The lid of a delivery robot's bay has a plain top with nothing to hold. Design the raised panel that goes on it. When the battery is flat, a person unlocks the lid by key and must lift it by this panel, against 7.7 N m about the hinge; allow for a 50 N pull.

Take x rearward from the middle of the robot and z up from the lid's top. The top is flat from x -98 to 98, then falls 11 mm per metre. The hinge axis lies across the robot at x 196, z -18, and the open lid stands upright on its rear edge. Stay within x -105 to 155, |y| 110 and 15 mm of height. Rain and sun; water must not stay inside. 400 a year.

A pull far from the hinge is a light one, so the handhold lies near the front: an opening of 90 x 28 mm, centred 258 mm from the hinge axis. The lid then lifts with 7.7 / 0.258 = 30 N. An adult's fingertip is about 12 mm thick; under the 2 mm skin of a panel 10 mm high it would have only 8 mm of room, and find no firm hold. So the panel is 15 mm high, the most allowed; that leaves 13 mm, enough for fingertips but not for a whole hand.

The panel is an ASA injection moulding, for the sun and the volume. It stands 15 mm high, and its sides slope in by as much, which also frees it from the mould.

It is bonded on by its foot, 2.8 mm wide and 870 mm round, or about 2,400 mm²; 50 N is 0.02 MPa on average. The adhesive must also fill up to 0.6 mm at the rear, where the lid falls away.

Rain enters by the handhold. Two notches in the rear edge, 10 mm wide and 1.5 high, let it out when the lid stands open, since that edge is then the lowest.

The part in CadQuery (millimetres):

```python
"""Lid panel."""

import cadquery as cq

SIDES = (-1, 1)

LID_PANEL_X, LID_PANEL_Y, LID_PANEL_H = (-100, 152), 102, 15  # its height leaves room for fingertips under the skin
LID_GRIP, LID_DRAIN_Y = (-76, -48, -45, 45, 12), 60  # an opening for the fingers, to lift the released lid
COVER_WALL = 2


def lid_panel_skin(wall=0):
    (x0, x1), y = LID_PANEL_X, LID_PANEL_Y

    def ring(inset):
        return cq.Sketch().rect(x1 - x0 - 2 * inset, 2 * (y - inset)).vertices().fillet(24 - inset)

    top = ring(LID_PANEL_H + 0.4 * wall).moved(cq.Location(cq.Vector(0, 0, LID_PANEL_H - wall)))
    return (
        cq.Workplane("XY", origin=((x0 + x1) / 2, 0, 0))
        .placeSketch(ring(1.4 * wall), top)
        .loft(ruled=True)
    )


def lid_grip():
    u0, u1, v0, v1, r = LID_GRIP
    return (
        cq.Workplane("XY", origin=((u0 + u1) / 2, (v0 + v1) / 2, 0))
        .rect(u1 - u0, v1 - v0)
        .extrude(LID_PANEL_H)
        .edges("|Z")
        .fillet(r)
    )


def lid_drain(side):
    return (
        cq.Workplane("YZ", origin=(0, side * LID_DRAIN_Y, 0))
        .polyline([(5, 0), (4.5, 1.5), (-4.5, 1.5), (-5, 0)])
        .close()
        .extrude(LID_PANEL_X[1])
    )


def make_lid_panel():
    panel = lid_panel_skin().cut(lid_panel_skin(COVER_WALL)).cut(lid_grip())
    for side in SIDES:
        panel = panel.cut(lid_drain(side))
    return panel


result = make_lid_panel()
```
